The sloping top of a cart's front hood sheds rain and carries the signals. It falls 15 degrees and joins its neighbours for good on all edges: 1,662 mm wide at the upper seam, 1,344 at the lower, 269 down the slope. From the middle of the upper seam, a beacon sits 200 down, with two M5 screws 99 apart and a plug beneath; an aerial with an M16 stud sits 100 to the right and 110 down. A charging inlet with a 56 mm cap lies below, 650 to the right and 61 down. Its hatch covers from 595 to the panel's right edge, down to 155, and is held by an M6 screw at 705 right, 100 down. The 55 kg hood is lifted by two M8 eyes, 435 to each side and 60 down. Ten a year.

Everything here is an outline and holes, so the panel is one flat 4 mm sheet of S235, laser-cut as a trapezoid. At 4 mm it takes weld nuts on its underside for the eyes, the beacon and the hatch screw. Their holes are 10.5, 7 and 8 mm, which seat the centring collars of hexagon weld nuts to DIN 929; plain clearance holes of 9, 5.5 and 6.6 mm would be about 1.5 mm too small for them. The beacon's plug passes a 20 mm hole, and the aerial's stud one of 16.2.

The charging opening starts 605 mm from the middle and ends 145 down, so the hatch laps it by 10 on those two sides. It is L-shaped: a corner of sheet stays in place round the hatch screw, with 13 mm from the nut's centre to the edge. The inlet's cap still has 17 mm to the opening's inner side. The opening's corners are rounded by 6, and cut edges are broken by 0.4 mm for the hands that reach in with a plug.

CAD program (FreeCAD, mm):

```python
"""Nose top, as it sits on the cart: +x is the cart's left, -y its front.

The origin is on the floor under the middle of the hood's back; the upper seam lies 61 in front of it and 792 up.
"""

import math
import FreeCAD as App
import Part
from FreeCAD import Vector

SIDES = (1, -1)  # left, right
NUT_HOLE = {5: 7, 6: 8, 8: 10.5}  # for the centring collars of hexagon weld nuts, DIN 929
END_HALF = 885  # half the width of the hood's frame
EDGE_BREAK = 0.4  # on cut edges that a hand meets, where the piece is too large to tumble
NOSE_T, NOSE_D, NOSE_ANGLE, NOSE_ANGLE_T = 4, 321, 60, 6  # the hood is stitch-welded to the toes of a frame of angles
NOSE_ROOT, NOSE_FACE = END_HALF - NOSE_ANGLE + NOSE_ANGLE_T, 672  # half widths
NOSE_TOP, NOSE_SLOPE, NOSE_SEAM = 792, 15, NOSE_ANGLE + 1
BEACON_AT, HATCH_KNOB, EYE_SCREWS = (0, -200), (-705, -100), [(s * 435, -60) for s in SIDES]  # the screws stop the threads for two lifting eyes
ANTENNA_AT = (-100, -110)  # behind the beacon
HATCH_EDGE, HATCH_L = -595, 155
HATCH_LAP, HATCH_EAR = 10, 13  # round the opening under the hatch, and round its nut
BEACON_PITCH = 99
LEAD_HOLE = 20


def broad_faces(blank, t):
    """Both sides of a flat plate that is this thick."""
    return [face for face in blank.Faces if 2 * face.Area > t * face.OuterWire.Length]


def cut_edges(blank, t):
    """Where they meet its outline and windows; round holes are left out."""
    return [edge for face in broad_faces(blank, t) for edge in face.Edges if len(edge.Vertexes) == 2]


def ears(pitch, centre=(0, 0)):
    """The two or four fixing holes of a unit."""
    return sorted({(centre[0] + a * pitch[0] / 2, centre[1] + b * pitch[1] / 2) for a in SIDES for b in SIDES})


SLOPE = App.Placement(Vector(0, -NOSE_SEAM, NOSE_TOP), App.Rotation(Vector(1, 0, 0), NOSE_SLOPE))
SLOPE_L = (NOSE_D - NOSE_SEAM) / math.cos(math.radians(NOSE_SLOPE))


def nose_half_width(down_slope):
    return NOSE_ROOT - (NOSE_ROOT - NOSE_FACE) * down_slope / SLOPE_L


def prism(points, t):
    """A plate with this outline, its upper side at z = 0."""
    corners = [Vector(x, y, 0) for x, y in points]
    return Part.Face(Part.makePolygon(corners + corners[:1])).extrude(Vector(0, 0, -t))


def nose_top_blank():
    """The plate before its edges are broken, lying flat with the middle of the upper seam at the origin."""
    top = prism([(-NOSE_FACE, -SLOPE_L), (NOSE_FACE, -SLOPE_L), (NOSE_ROOT, 0), (-NOSE_ROOT, 0)], NOSE_T)

    inner, upper, lower = HATCH_EDGE - HATCH_LAP, 2 * HATCH_LAP, HATCH_L - HATCH_LAP
    ear_x, ear_y = (c + HATCH_EAR for c in HATCH_KNOB)
    opening = prism([(inner, -upper), (2 * HATCH_LAP - nose_half_width(upper), -upper), (2 * HATCH_LAP - nose_half_width(-ear_y), ear_y), (ear_x, ear_y),
                     (ear_x, -lower), (inner, -lower)], NOSE_T)
    openings = [opening.makeFillet(6, [e for e in opening.Edges if e.BoundBox.ZLength > NOSE_T / 2])]

    for d, places in ((LEAD_HOLE, [BEACON_AT]), (NUT_HOLE[5], ears((BEACON_PITCH, 0), BEACON_AT)), (16.2, [ANTENNA_AT]), (NUT_HOLE[6], [HATCH_KNOB]), (NUT_HOLE[8], EYE_SCREWS)):
        for x, y in places:
            openings.append(Part.makeCylinder(d / 2, NOSE_T + 2, Vector(x, y, -NOSE_T - 1)))
    return top.cut(openings)


blank = nose_top_blank()
t = NOSE_T

plate = blank.makeChamfer(EDGE_BREAK, cut_edges(blank, t))

result = plate.transformed(SLOPE.toMatrix())
Part.show(result)
```
